- The rigid link between four powered fingers and the wearer's lined hand.
- Datum: x toward the thumb, y up the arm from this part's front face, z toward the back of the hand.
- Lined hand: x -37 to 36, z 25 to 65 at y 13.5; x -35 to 34, z 18 to 65 at y 39. It ends at y 4.6, where its back is down to z 62: four motor leads cross this part there, under the outer skin.
- In front, a plate's two feet at x -22 and 21, each with M3 threads at z 36 and 47.
- Four anchors in the liner at y 31.5, at 66, 114, 250 and 290 degrees from the thumb side over the back: spigot 4.5 mm, shoulder 7 mm, M3. Their screws' heads are 7 mm across and 0.8 mm high.
- Thumb and its ball: centre (35, 19.5, 40), about 30 mm across, wider toward the wrist. They stay free.
- The outer skin's palm screw, M3, comes up at y -16.5 near the middle, z 25. Above it, the plate starts at z 31 and the two middle finger bases at z 32.
- A 2 mm key must reach the finger screws, two each, 11.5 mm apart in height, the lower ones at z 34.5 to 36.5. Their axes cross y 4.5 at x -33, -15, 9 and 29, and from there fan forward toward the thumb by 2.5, 6, 7.5 and 9 degrees.
- Load: 50 N on one finger, 92 mm in front. Sweat. 100 a year, each to a scan.

Every piece fits another hand, so it is sintered in PA12 from the wearer's scan, with no mould and no laying up. Holes and seats come with the print.

It is a cup with a 2 mm wall that follows the liner. The front wall is 4.5 mm, because there the fingers' load arrives: 50 N x 92 mm is 4.6 N m, taken by four countersunk screws whose heads lie flush inside.

The thumb side is cut out at 16.5 mm radius and flares toward the wrist, so nothing hard lies on the thumb's ball. It dishes the front wall to 3 mm at x 35, 4.3 mm clear of the countersunk heads. The anchors' spigots enter 4.7 mm holes and locate the cup; a flat at each hole bears on the shoulder. The recesses for the anchor screws' heads are 7.6 mm across, 0.3 mm clear of the heads all round. At 7 mm, the heads' own diameter, a head would jam in the nylon before it clamps the cup.

A tongue 24 mm wide and 5.5 mm thick reaches forward under the two middle finger bases and holds a 5 mm insert for the palm screw. Eight 3.5 mm holes let the key through to the finger screws.

The model, in build123d:

```python
"""Frame. Y is counted from the product's origin: this part's front face lies at y 34.5. The socket is the outer skin."""

import functools
import math
from bisect import bisect
from build123d import *

FINGERS = {  # spindle's middle, fan toward the thumb, size
    "little": ((-31.6, 3, 42), 2.5, "short"),
    "ring": ((-10.6, -2, 44), 6, "long"),
    "middle": ((14.3, -3, 44), 7.5, "long"),
    "index": ((35.1, -0.5, 42.5), 9, "medium"),
}
BASE_SCREWS = (4, -7.5)
WALL, LINER_T, FRAME_T, BOND = 2, 2, 2, 0.1
SOCKET_ROWS = [  # y, little-finger side, thumb side, palm, widest level, back, fullness of the back and of the palm (2 is an ellipse)
    (-4, -43.5, 46.5, 24, 46, 68, 5, 6), (13, -43.5, 44.5, 23, 45.5, 68, 4.8, 6), (30, -42, 40.5, 22.5, 45.5, 69, 3.6, 5.5),
    (48, -41.5, 40, 21, 45.5, 69, 3, 3.4), (64, -39.5, 40.5, 15, 44, 69, 2.7, 2.8), (76, -39.5, 38, 14, 43, 69.2, 2.6, 2.6),
    (90, -45, 33, 15, 43, 68.5, 2.3, 2.4), (110, -55, 26, 16.5, 43, 69.5, 2.2, 2.3), (123, -61.5, 16.5, 16, 43.5, 71, 2.1, 2.2),
    (133, -66.5, 10, 15, 43.5, 72, 2.1, 2.2), (147, -72.5, 4.5, 13, 43, 73.5, 2.1, 2.3), (166, -79.5, 1.5, 11.5, 43, 76.5, 2.1, 2.5),
    (205, -91.5, -4, 11, 42, 81, 2.15, 2.6), (235, -99, -9, 10.5, 42, 83.5, 2.2, 2.6), (268, -105, -14, 8, 42, 84, 2.2, 2.5)]
ANCHOR_HEAD_D, HEAD_PLAY = 7, 0.3  # play all round, so that a head clamps before it binds in the sintered nylon
ANCHOR_BARREL_D = 4.5
ANCHOR_GRIP = 1.2
SHOULDER_D, SPIGOT_L, SPIGOT_PLAY, FRAME_NIP = 7, 1.1, 0.2, 0.1  # the screw nips the frame on the anchor's shoulder, then seats on its spigot
ZIP_ANGLE = 168
ZIP_TROUGH, GUSSET_T = (1.5, 16), 0.7  # under the zip the liner sinks (depth, half angle), and thins to a gusset that stretches for donning
HAND_ROWS = [(30, 2.1, 6), (50, 2.1, 0), (76, 2.1, 0), (86, 0, 0), (268, 0, 0)]  # the liner gives way: y, to the frame, to the leads
LINER_DEPTH = WALL + BOND
FRAME_FRONT, FRAME_END, FRAME_WALL = 34.5, 74, 4.5
THENAR = Plane((35, 54, 40), z_dir=(-0.1, 1, -0.2), x_dir=(1, 0.1, 0))  # the cut-out for the thumb and its ball, open toward the wrist
THENAR_R, THENAR_FLARE = 16.5, [(19.5, 14), (27, 31)]  # radius, and how far along
FRAME_ANCHORS, KEY_HOLE_D = [(66, 66), (66, 114), (66, 250), (66, 290)], 3.5
TONGUE, TONGUE_SCREW = (24, 24, 5.5), (18, -87)  # the frame reaches under the two middle bases, and takes a screw through the socket's palm
PLATE_FEET = (-22, 21)
FOOT_SCREWS = (36, 47)
PACK_SITE = (218, -13.5)
PACK_BED, BED_ROWS, BED_ANGLE = 2.8, [(30, 0), (172, 0), (194, 1), (268, 1)], 34  # the liner is so much thicker round the pack, whose cradle is sunk into it
LOW = (Align.CENTER, Align.CENTER, Align.MIN)
HIGH = (Align.CENTER, Align.CENTER, Align.MAX)


def polar(radius, angle):
    return radius * math.cos(math.radians(angle)), radius * math.sin(math.radians(angle))


def between(rows, x):
    """The sizes of a table at x, on curves that pass through its rows and never overshoot them."""
    k = min(max(bisect([r[0] for r in rows], x) - 1, 0), len(rows) - 2)
    step = rows[k + 1][0] - rows[k][0]
    t = (x - rows[k][0]) / step

    def slope(j, i):
        p, q = ((rows[n + 1][i] - rows[n][i]) / (rows[n + 1][0] - rows[n][0]) for n in (max(j - 1, 0), min(j, len(rows) - 2)))
        return 2 * p * q / (p + q) if p * q > 0 else 0

    return [(1 - t) ** 2 * ((1 + 2 * t) * rows[k][i] + t * step * slope(k, i))
            + t * t * ((3 - 2 * t) * rows[k + 1][i] + (t - 1) * step * slope(k + 1, i)) for i in range(1, len(rows[0]))]


def plateau(off, half, power=6):
    """1 in the middle, falling smoothly to 0 beyond half to either side."""
    return 1 / (1 + (off / half) ** power)


def sunk_hole(seat, depth, d=1.8, head=3.1, above=2):
    """A hole for a countersunk screw whose head lies in the plane seat."""
    with BuildPart() as hole:
        with BuildSketch(Plane.XZ):
            Polygon((0, -depth), (d / 2, -depth), (d / 2, (d - head) / 2), (head / 2, 0), (head / 2, above), (0, above), align=None)
        revolve(axis=Axis.Z)
    return seat.location * hole.part


def on_arm(y, angle):
    """A point of the socket's outside, without its ridges."""
    x0, x1, z0, level, z1, back, palm = between(SOCKET_ROWS, y)
    c, s = polar(1, angle)
    n, height = (back, z1 - level) if s > 0 else (palm, level - z0)
    r = ((2 * abs(c) / (x1 - x0)) ** n + (abs(s) / height) ** n) ** (-1 / n)
    return Vector((x0 + x1) / 2 + r * c, y, level + r * s)


@functools.cache
def outward(y, angle):
    """The point there, the way out within its section, and how much the wall's slope along the arm widens a cut through it."""
    round_it, along = on_arm(y, angle + 0.5) - on_arm(y, angle - 0.5), on_arm(y + 3, angle) - on_arm(y - 3, angle)
    normal = Vector(round_it.Z, 0, -round_it.X).normalized()
    return on_arm(y, angle), normal, math.hypot(1, along.dot(normal) / 6)


def under_skin(y, angle, depth):
    at, normal, slope = outward(y, angle)
    return at - normal * depth * slope


def on_liner(y, angle, depth=0.0):
    """A point at a depth under the liner's outside."""
    frame, leads = between(HAND_ROWS, y)
    depth += LINER_DEPTH + max(frame, ZIP_TROUGH[0] * plateau(angle - ZIP_ANGLE, ZIP_TROUGH[1]))
    at, (level, top) = under_skin(y, angle, depth), between(SOCKET_ROWS, y)[3:5]
    return at - Vector(0, 0, leads * (max(at.Z - level, 0) / (top - level - depth)) ** 1.3)


def liner_wall(y, angle):
    """The liner's thickness: less in the gusset behind the frame, more round the pack."""
    gusset = (1 - between(HAND_ROWS, y)[0] / HAND_ROWS[0][1]) * plateau(angle - ZIP_ANGLE, ZIP_TROUGH[1])
    return LINER_T - (LINER_T - GUSSET_T) * gusset + PACK_BED * between(BED_ROWS, y)[0] * plateau(angle - PACK_SITE[1], BED_ANGLE, 4)


def site(y, angle, depth, on=on_arm):
    """A plane at a depth under the socket's outside, or the liner's: Z out, X up the arm."""
    round_it, along = on(y, angle + 2) - on(y, angle - 2), on(y + 3, angle) - on(y - 3, angle)
    return Plane(on(y, angle), x_dir=along, z_dir=along.cross(round_it)).offset(-depth)


FRAME_SEATS = [site(*at, -ANCHOR_GRIP, on_liner) for at in FRAME_ANCHORS]
FRAME_SCREW_SEATS = [seat.offset(FRAME_NIP) for seat in FRAME_SEATS]
TONGUE_SEAT = Plane(under_skin(*TONGUE_SCREW, LINER_DEPTH + BOND), z_dir=(0, 0, -1))
FOOT_SEATS = [Plane((x, FRAME_FRONT + FRAME_WALL, z), z_dir=(0, 1, 0)) for x in PLATE_FEET for z in FOOT_SCREWS]


def ring_of(points, angles):
    return Wire([Edge.make_spline(points, periodic=True, parameters=[*angles, angles[0] + 360])])


@functools.cache
def liner_body(start, end, depth=None):
    """The form at a depth under the liner's outside; with none, its inside."""
    angles, count = [*range(-90, 135, 9), *range(135, 207, 6), *range(207, 270, 9)], round((end - start) / 5)
    stations = [start + (end - start) * k / count for k in range(count + 1)]
    return Solid.make_loft([ring_of([on_liner(y, angle, liner_wall(y, angle) if depth is None else depth) for angle in angles], angles) for y in stations])


def anchor_hole(seat, d=ANCHOR_BARREL_D):
    with BuildPart() as hole:
        Cylinder(ANCHOR_HEAD_D / 2 + HEAD_PLAY, 3, align=LOW)
        Cylinder(d / 2, 2.2, align=HIGH)
    return seat.location * hole.part


def key_holes():
    """With the frame off the liner, a key reaches each finger's two screws through these"""
    wall = FRAME_FRONT + FRAME_WALL
    return [Solid.make_cylinder(KEY_HOLE_D / 2, FRAME_WALL, Plane((x - (wall - y) * math.tan(math.radians(fan)), FRAME_FRONT, z + up), z_dir=(0, 1, 0)))
            for (x, y, z), fan, _ in FINGERS.values() for up in BASE_SCREWS]


def thenar_room():
    with BuildPart() as room:
        with BuildSketch(Plane.XZ):
            with BuildLine():
                end = CenterArc((0, 0), THENAR_R, -90, 80)
                Spline(end @ 1, *THENAR_FLARE, tangents=[end % 1, (1, 1)])
                Polyline(THENAR_FLARE[-1], (THENAR_FLARE[-1][0], 40), (0, 40), end @ 0)
            make_face()
        revolve(axis=Axis.Z)
    return THENAR.location * room.part


with BuildPart() as frame:
    add(liner_body(FRAME_FRONT, FRAME_END, -FRAME_T - BOND / 2))
    with BuildSketch(Plane(TONGUE_SEAT.origin)):
        with Locations((0, TONGUE[1] / 2 - 5)):
            RectangleRounded(*TONGUE[:2], 2)
        Circle(2, mode=Mode.SUBTRACT)  # heat-set insert M3
    extrude(amount=TONGUE[2])
    add(liner_body(FRAME_FRONT + FRAME_WALL, FRAME_END + 2, -BOND / 2), mode=Mode.SUBTRACT)
    add(thenar_room(), mode=Mode.SUBTRACT)
    add([sunk_hole(seat, FRAME_WALL, 3.4, 6.7, 0.5) for seat in FOOT_SEATS], mode=Mode.SUBTRACT)
    add([*[anchor_hole(seat, ANCHOR_BARREL_D + SPIGOT_PLAY) for seat in FRAME_SCREW_SEATS], *key_holes()], mode=Mode.SUBTRACT)
    with Locations(*[seat.offset(-SPIGOT_L) for seat in FRAME_SEATS]):  # a flat for each anchor's shoulder
        Cylinder(SHOULDER_D / 2 + SPIGOT_PLAY, 1, align=HIGH, mode=Mode.SUBTRACT)

result = frame.part
```
